Design the upright spindle that turns a delivery robot's curved door through a slip clutch. 3,000 a year; indoor use.
- Datum: the lower face of the lower bearing, heights upward.
- Two 608 bearings (8 x 22 x 7) at 0 to 7 and 13 to 20, in a housing that ends at 20. The spindle must not drop or lift.
- Clutch stack, from a face at 24.5: washer 20 x 36 x 1.5, door arm 3.04, second washer 1.5, drive plate 1.5 with an opening 18.2 across flats, disc spring 40 x 20.4, 1.6 high as pressed, with its outer edge on the drive plate, and a KM4 nut (M20 x 1), 6 high. The spring presses with 900 N.
- Motor: 8 mm D-shaft from above, ending at 37. It gives 3.5 N m and must come off for service.
- The motor's plate is at 49.
- The hung door tilts the spindle with up to 1.5 N m.

Everything is concentric, so it is turned from free-cutting steel bar, with two flats milled afterwards, and zinc plated.

The lower end is an 8 mm journal through both bearings. A shoulder of 11.6 mm rests on the upper inner ring only, and a clip in a groove under the lower bearing stops it from lifting. The door's 1.5 N m bends this journal with 1,500 / 50 = 30 N/mm².

Above it a 36 mm flange, 3.5 mm thick, backs the whole first washer. The disc spring presses at 40 mm, outside the washers, so the clutch's 900 N reaches the flange near its rim, up to 8 mm from the hub. It bends the root with up to 900 x 8 / 128 = 56 N/mm², which is still low for this steel. This force runs from flange to nut and never loads the bearings.

The hub is 20 mm with an M20 x 1 thread. Flats 18 mm apart start just below the drive plate and turn it, so slipping doesn't work on the nut.

An 8.1 mm bore, 13 mm deep, takes the motor's shaft with 2 mm to spare. An M5 set screw at 43.5 sits above the nut, where a key reaches it. The hub ends at 48.

The model, in CadQuery:

```python
"""Door spindle."""

import cadquery as cq

SHEET_T = 3.04
HANGER_Z = 879
HOUSING_Z = 853
HOUSING_H = 20
SPINDLE_D = 8
HUB_D = 20
HUB_FLATS = 18
HUB_TOP = 901
SET_SCREW = 5
SET_SCREW_Z = 896.5
WASHER_D = 36
WASHER_T = 1.5
WASHER_ZS = (HANGER_Z - WASHER_T, HANGER_Z + SHEET_T)
CLUTCH_Z = WASHER_ZS[1] + WASHER_T

SPINDLE_END, SPINDLE_GROOVE, SPINDLE_GROOVE_D, SPINDLE_BORE, SPINDLE_BORE_D = -3.5, 0.9, 6, 13, 8.1
FLATS_Z = CLUTCH_Z - 0.5 - HOUSING_Z


def spindle_outline():
    r, flange, top = SPINDLE_D / 2, WASHER_ZS[0] - HOUSING_Z, HUB_TOP - HOUSING_Z
    return [
        (0, SPINDLE_END),
        (r - 0.5, SPINDLE_END),
        (r, SPINDLE_END + 0.5),
        (r, HOUSING_H),
        (5.8, HOUSING_H),
        (5.8, flange - 3.5),
        (WASHER_D / 2, flange - 3.5),
        (WASHER_D / 2, flange),
        (HUB_D / 2, flange),
        (HUB_D / 2, top - 0.8),
        (HUB_D / 2 - 0.8, top),
        (0, top),
    ]


spindle = cq.Workplane("XZ").polyline(spindle_outline()).close().revolve(360, (0, 0, 0), (0, 1, 0))

# DIN 6799 6
groove = (
    cq.Workplane("XY", origin=(0, 0, -SPINDLE_GROOVE))
    .circle(SPINDLE_D)
    .circle(SPINDLE_GROOVE_D / 2)
    .extrude(SPINDLE_GROOVE)
)
spindle = spindle.cut(groove)

# for the motor's shaft
bore = (
    cq.Workplane("XY", origin=(0, 0, HUB_TOP - HOUSING_Z))
    .circle(SPINDLE_BORE_D / 2)
    .extrude(-SPINDLE_BORE)
)
spindle = spindle.cut(bore)

flat_y = (HUB_FLATS + HUB_D) / 2
flats = (
    cq.Workplane("XY", origin=(0, 0, FLATS_Z))
    .pushPoints([(0, flat_y), (0, -flat_y)])
    .rect(2 * HUB_D, HUB_D)
    .extrude(HUB_D)
)
spindle = spindle.cut(flats)

set_screw = (
    cq.Workplane("XZ", origin=(0, 0, SET_SCREW_Z - HOUSING_Z))
    .circle(SET_SCREW / 2)
    .extrude(HUB_D)
)
spindle = spindle.cut(set_screw)

result = spindle
```
